- Side cover of a hub motor wheel: carries a bearing and keeps water jets out. Two a wheel, 20,000 a year. Datum: z = 0 at the wheel's middle, this side positive.
- Rotor ring: face at z = 22.5, 92 mm outside, 77 H7 bore down to z = 18.6, six M3 threads on an 83 mm circle.
- Tyre: stands proud of the ring's face outside a 93.6 mm circle, and turns with it.
- Bearing: 32 mm outside, 9 mm wide, z = 26 to 35; its outer ring turns with the cover.
- Shaft seal: 22 mm outside, 5 mm wide, outboard of the bearing, on a 15 mm axle.
- Fork plate at z = 44, standing still.
- On one side only, a magnet ring (36 mm bore, 45 mm outside, 2.7 mm thick) with its inner face at z = 25.1.
- Standing wires reach z = 26 between radius 23 and 34.
- Loads at the bearing: 1,016 N radial, 300 N axial.
- Keep it light.

At 20,000 a year a die pays, and A380 casts thin walls at about 67 g a cover. Both sides use the same casting: the seat for the magnet ring, 35.92 mm across, is simply left empty on one.

A dome with a wall of 2.5 mm on top, thinning to about 1.9 mm at the foot of its side, clears the wires. Six outside ribs stand midway between the screws, with gussets under them that brace the bearing hub against the dome.

Spigot and bearing seat are turned in one chucking, since they keep the rotor centred. The spigot is 76.97 mm, with a 75.5 mm groove that squeezes a 1 mm O-ring by a quarter. The bearing seat is 31.98 mm, 0.02 mm tight, because a loose outer ring would creep as it turns under the load. Aluminium outgrows steel by about 0.01 mm per 30 °C at this size, so the press is gone some 60 °C above room temperature: the ring is also set in retaining compound. The seat's floor at z = 35 takes the axial load.

The shaft seal sits in a boss ending at z = 42.5, 1.5 mm short of the fork. The flange is 93 mm across and 2.5 mm thick, and covers the ring's whole face.

The model, in CadQuery:

```python
"""Cover."""

import math
import cadquery as cq

RING_L = 45
RING_END = RING_L / 2
FLANGE_D, FLANGE_T, FLANGE_CHAMFER = 93, 2.5, 0.5
SCREWS, SCREW_CIRCLE, SCREW_HOLE = 6, 83, 3.4
DOME_FOOT_R, DOME_KNEE, DOME_TOP = 37.6, (33, 35.2), (18.6, 36.2)
RIB_FOOT_R, RIB_KNEE, RIB_TOP_Z, RIB_W, RIB_DRAFT = 38.1, (33.6, 36), 37, 4, 2
FOOT_BAND = 0.5  # the turned band round the dome's foot
STEP_R, STEP_Z = 18.2, 37.5
BOSS_FOOT_R, BOSS_END_R, BOSS_END = 15.2, 12.2, 42.5
FLANGE_Z = RING_END + FLANGE_T
WALL, CAST_FILLET, LEAD = 2.5, 1.5, 0.4
SPIGOT_D, SPIGOT_END, SPIGOT_MOUTH_R, BOWL_FOOT, BOWL_KNEE_R = 76.97, 18.9, 36.6, (36.25, 23.5), 31.4
ORING_Z = 20.6
ORING_GROOVE_D = 75.5
ORING_GROOVE_W = 1.4
HUB_ROOT_R, HUB_R, HUB_END, REGISTER_D = 19.7, 19.3, 25.5, 35.92
GUSSET_W, GUSSET_Z, GUSSET_R = 2, 29.5, 30
SEAT_D, RELIEF_D, RELIEF_DEPTH, THROAT_D = 31.98, 28, 0.5, 19  # 32 N7, since the outer ring turns under the load
BEARING_W = 9
BEARING_Z = 26
SEAL_OD = 22
SEAL_W = 5
BEARING_FLOOR = BEARING_Z + BEARING_W
SEAL_Z = BOSS_END - SEAL_W
CARRIER_END = 19
BOARD_T = 1
TRACK_T = 2.7
CHIP_H = 1.1
ENCODER_GAP = 0.5
SPACER_L = 3.5
ENCODER_Z = CARRIER_END + SPACER_L
REGISTER_Z = ENCODER_Z + BOARD_T + CHIP_H + ENCODER_GAP + TRACK_T


def outline(points):
    """A face through (x, y) corners; a third number rounds that corner."""
    corners = [p[:2] for p in points]
    face = cq.Sketch().polygon([*corners, corners[0]])
    for x, y, radius in (p for p in points if len(p) == 3):
        face = face.reset().vertices(cq.selectors.NearestToPointSelector((x, y, 0))).fillet(radius)
    return face.reset()


def section(points):
    """A half section through (radius, z) corners, to be revolved about z."""
    return cq.Workplane("XZ").placeSketch(outline(points))


def along(a, b, z):
    """The point at height z on the line through a and b."""
    return a[0] + (b[0] - a[0]) * (z - a[1]) / (b[1] - a[1]), z


def bright_points():
    """What the lathe leaves bright outside: boss, step, the ribs' tops and the flange."""
    flange = FLANGE_D / 2
    return [(BOSS_END_R, BOSS_END), (BOSS_FOOT_R, STEP_Z), (STEP_R, STEP_Z), (STEP_R, RIB_TOP_Z), RIB_KNEE, (RIB_FOOT_R, FLANGE_Z),
            (flange - FLANGE_CHAMFER, FLANGE_Z), (flange, FLANGE_Z - FLANGE_CHAMFER)]


def bowl_points():
    """The cover's cast skin inside, from the spigot's mouth to the bearing hub."""
    return [(SPIGOT_MOUTH_R, SPIGOT_END), (*BOWL_FOOT, 4), (BOWL_KNEE_R, DOME_KNEE[1] - WALL, CAST_FILLET),
            (HUB_ROOT_R, DOME_TOP[1] - WALL, CAST_FILLET), (HUB_R, REGISTER_Z)]


def blades(foot, top):
    """Six drafted walls midway between the screws; foot and top are (half width, z)."""
    blade = (
        cq.Workplane("YZ", origin=(SEAL_OD / 2, 0, 0))
        .polyline([(-foot[0], foot[1]), foot, top, (-top[0], top[1])])
        .close()
        .extrude(FLANGE_D / 2)
    )
    walls = [blade.rotate((0, 0, 0), (0, 0, 1), (i + 0.5) * 360 / SCREWS).val() for i in range(SCREWS)]
    return cq.Workplane(obj=cq.Compound.makeCompound(walls))


def dome_panels():
    """The six cast panels that lie sunk between the ribs."""
    lean, low, top, out = math.tan(math.radians(RIB_DRAFT)), FLANGE_Z + FOOT_BAND, STEP_Z + 1.5, RIB_FOOT_R + 2
    ribs = blades(*[(RIB_W / 2 + (RIB_TOP_Z - z) * lean, z) for z in (RING_END, BOSS_END)])
    panels = section([(STEP_R + 0.15, top), (*DOME_TOP, 0.5), (*DOME_KNEE, 0.6), (*along((DOME_FOOT_R, FLANGE_Z), DOME_KNEE, low), 0.5), (out, low), (out, top)])
    return panels.revolve(360, (0, 0, 0), (0, 1, 0)).cut(ribs)


def hub_gussets():
    """Under the ribs: they brace the bearing hub against the dome."""
    ceiling = DOME_KNEE[1] - WALL / 2
    walls = blades((GUSSET_W * 0.45, GUSSET_Z - 1), (GUSSET_W * 0.75, ceiling + 1))
    gussets = section([(HUB_R - 1, GUSSET_Z), (HUB_ROOT_R + 1, GUSSET_Z), (GUSSET_R, ceiling - 0.5), (GUSSET_R, ceiling), (HUB_R - 1, ceiling)])
    return gussets.revolve(360, (0, 0, 0), (0, 1, 0)).intersect(walls)


flange, spigot, groove = FLANGE_D / 2, SPIGOT_D / 2, ORING_GROOVE_D / 2
register, seat, seal = REGISTER_D / 2, SEAT_D / 2, SEAL_OD / 2
low, high = ORING_Z - ORING_GROOVE_W / 2, ORING_Z + ORING_GROOVE_W / 2
profile = [
    (seal, BOSS_END - LEAD), (seal + LEAD * 0.6, BOSS_END), *bright_points(), (flange, RING_END),
    # spigot with its O-ring groove
    (spigot, RING_END), (spigot, high), (groove, high), (groove, low), (spigot, low), (spigot, SPIGOT_END + LEAD), (spigot - LEAD, SPIGOT_END),
    *bowl_points(),
    # register of the encoder ring, bearing seat, relief for the inner ring, seal seat
    (register, REGISTER_Z), (register, HUB_END + LEAD), (register - LEAD, HUB_END), (seat + LEAD, HUB_END), (seat, HUB_END + LEAD),
    (seat, BEARING_FLOOR), (RELIEF_D / 2, BEARING_FLOOR), (RELIEF_D / 2, BEARING_FLOOR + RELIEF_DEPTH),
    (THROAT_D / 2, BEARING_FLOOR + RELIEF_DEPTH), (THROAT_D / 2, SEAL_Z), (seal, SEAL_Z)]
panels, gussets = dome_panels(), hub_gussets()
cover = (
    section(profile)
    .revolve(360, (0, 0, 0), (0, 1, 0))
    .cut(panels)
    .union(gussets)
    .copyWorkplane(cq.Workplane("XY", origin=(0, 0, FLANGE_Z)))
    .polarArray(SCREW_CIRCLE / 2, 0, 360, SCREWS)
    .hole(SCREW_HOLE, FLANGE_T + 0.1)
)

result = cover
```
